This part sits between a bought air slide table and the moving crossbar of a robot's gripper tool. Datum: x from the crossbar's middle, positive forward; y from the slide table's centre line; z from the crossbar's top.

- Slide table: base 99 by 48 mm, from x -84 to 15, with M5 screws from above at x -74 and -24, y 0. They reach 7.5 mm below its base.
- Its base must lie at z 8, so that this gripper is level with its neighbour.
- Crossbar: 10 mm thick, M4 threads at x 0, y -17 and 21.
- Gusset behind it: 10 mm thick at y 12, top at z 0, M4 threads at x -55 and -20.
- The table pushes with 135 N and carries about 0.5 kg of gripper and ring.
- Nothing may stand above z 8 under the table.
- Light. 500 a year.

The slide table needs a flat seat and threads that the narrow crossbar can't offer. An 8 mm plate of 6061 gives both, and its thickness is the height that levels the grippers. It measures 99 by 54 mm, a little wider than the table.

The table's two M5 screws go into threads tapped right through the plate, with 7.5 mm of engagement. Four M4 screws hold the plate down, two into the crossbar and two into the gusset, so it is supported along its length and hardly bends. Their heads would foul the table, so they sit in counterbores 4.5 mm deep. That hides a 4 mm head and leaves 3.5 mm beneath.

On the side away from the gusset, a slot of 70 by 14 mm goes right through and saves about 20 g. It leaves a 5 mm rim outside and 4.5 mm beside the M5 threads. The plate is milled on both faces, tumbled and painted, with both faces, the counterbores and the threads masked, since paint would spoil the flat seat and let the screws settle.

The part in FreeCAD (millimetres):

```python
"""Table plate. The brief's datum lies at x 318, y 107, z 75 here; the axes point the same way."""

import FreeCAD as App
import Part
from FreeCAD import Vector

CLEARANCE = {2: 2.4, 2.5: 2.9, 3: 3.4, 4: 4.5, 5: 5.5, 6: 6.6, 8: 9}
COUNTERBORE = {2: 4.4, 2.5: 5.2, 3: 6.5, 4: 7.8, 5: 9.5, 6: 11, 8: 14}

BAR_Z = (25, 75)
TABLE_Y = 107
TABLE_PLATE_X = (232, 331)
TABLE_PLATE_Y = (81, 135)
TABLE_BASE = 83
# Screws: diameter, spots, seat of the head
TABLE_PLATE_SCREWS = (4, ((263, 119), (298, 119), (318, 90), (318, 128)), TABLE_BASE - 4.5)
TABLE_SCREWS = (5, ((244, TABLE_Y), (294, TABLE_Y)), TABLE_BASE + 12.5)


def boss(us, vs, r, a, b):
    """A block from z = a up to b, with its upright edges rounded."""
    block = Part.makeBox(us[1] - us[0], vs[1] - vs[0], b - a, Vector(us[0], vs[0], a))
    upright = [e for e in block.Edges if e.BoundBox.ZLength > (b - a) / 2]
    return block.makeFillet(r, upright)


def posts(spots, d, a, b):
    """Upright cylinders from z = a up to b."""
    return [Part.makeCylinder(d / 2, b - a, Vector(u, v, a)) for u, v in spots]


plate = boss(TABLE_PLATE_X, TABLE_PLATE_Y, 1, BAR_Z[1], TABLE_BASE)
plate = plate.cut(boss((238, 308), (86, 100), 6.5, BAR_Z[1], TABLE_BASE))

# Clearance holes from under the heads, counterbored where the heads are let in
d, spots, seat = TABLE_PLATE_SCREWS
for hole in posts(spots, CLEARANCE[d], BAR_Z[1], seat) + posts(spots, COUNTERBORE[d], seat, TABLE_BASE):
    plate = plate.cut(hole)

# Threads right through
d, spots, seat = TABLE_SCREWS
for hole in posts(spots, d, BAR_Z[1], TABLE_BASE):
    plate = plate.cut(hole)

result = plate.removeSplitter()
Part.show(result)
```
